Requirements for the large wheel of a drone's rotor drive, which slows a small motor 6:1:
- It meshes with a brass pinion of 11 teeth, module 0.4, 20°, profile shift +0.3, 4 mm wide. The axes are 15.4 mm apart.
- It is pressed on a brass hub 7 mm in diameter with flats 6 mm apart. The hub's seat is 3.6 mm long above an 8.5 mm flange. With the flange's top as datum, the pinion reaches from −0.4 to 3.6 mm.
- The rotor takes 0.045 N m at most, at 5,300 rpm.
- Screw heads near the pinion leave free a radius of 14.5 mm round the wheel's axis.
- It runs dry or with a trace of oil, up to 35 °C outside, beside a warm motor. It should run quietly and weigh little.
- 120,000 wheels a year.

The ratio gives 66 teeth, and the fixed centres ask for a shift of −0.3 against the pinion's +0.3. The outside is then 27 mm, clear of the screw heads. Acetal runs on brass with little oil and quietly, and at this number moulded teeth cost far less than cut ones.

Peak tooth force is 0.045 N m / 13.2 mm = 3.4 N. On a 3.2 mm face that bends a tooth with about 6 MPa, so the width is ample, and it stays inside the pinion's. The teeth are thinned by 0.08 mm for backlash, as plastic swells and warms.

Behind the teeth, a 1.2 mm web with six ribs joins a thin rim to a 1.4 mm collar. Similar walls cool evenly and keep the wheel round. The bore is 0.08 mm under the hub's size for the press, and its flats carry the torque at about 7 MPa at their edges.

The part in CadQuery (millimetres):

```python
"""Main gear."""

import math
import cadquery as cq

MODULE = 0.4
GEAR_TEETH = 66
SHIFT = 0.3
BACKLASH = 0.08
HUB_D = 7
HUB_FLATS = 6
GEAR_W = 3.2


def flatted(d, flats, height):
    bar = cq.Workplane("XY").rect(d + 1, flats).extrude(height)
    return cq.Workplane("XY").circle(d / 2).extrude(height).intersect(bar)


def gear_outline(teeth, shift, thinner):
    """Involute teeth of 20 degrees, the first on +X."""
    pitch, alpha = MODULE * teeth / 2, math.radians(20)
    base, root, tip = pitch * math.cos(alpha), pitch + MODULE * (shift - 1.25), pitch + MODULE * (shift + 1)
    involute = lambda a: math.tan(a) - a
    half = lambda r: (MODULE * (math.pi / 2 + 2 * shift * math.tan(alpha)) - thinner) / (2 * pitch) + involute(alpha) - involute(math.acos(min(base / r, 1)))
    at = lambda r, a: (r * math.cos(a), r * math.sin(a))
    middle = (root + tip) / 2
    outline = cq.Workplane("XY").moveTo(*at(root, -half(root)))
    for k in range(teeth):
        a, step = 2 * math.pi * k / teeth, 2 * math.pi / teeth
        outline = (
            outline.threePointArc(at(middle, a - half(middle)), at(tip, a - half(tip)))
            .lineTo(*at(tip, a + half(tip)))
            .threePointArc(at(middle, a + half(middle)), at(root, a + half(root)))
        )
        if k < teeth - 1:
            outline = outline.lineTo(*at(root, a + step - half(root)))
    return outline.close()


gear = gear_outline(GEAR_TEETH, -SHIFT, BACKLASH).extrude(GEAR_W)

# web with six ribs
pockets = (
    cq.Workplane("XY")
    .workplane(offset=1.2)
    .circle(11.4)
    .circle(HUB_D / 2 + 1.4)
    .extrude(GEAR_W)
)
rib = cq.Workplane("XY").rect(26, 1).extrude(2 * GEAR_W)
for angle in (0, 120, 240):
    pockets = pockets.cut(rib.rotate((0, 0, 0), (0, 0, 1), angle))

gear = gear.cut(pockets)
gear = gear.cut(flatted(HUB_D - 0.08, HUB_FLATS - 0.08, GEAR_W))

result = gear
```
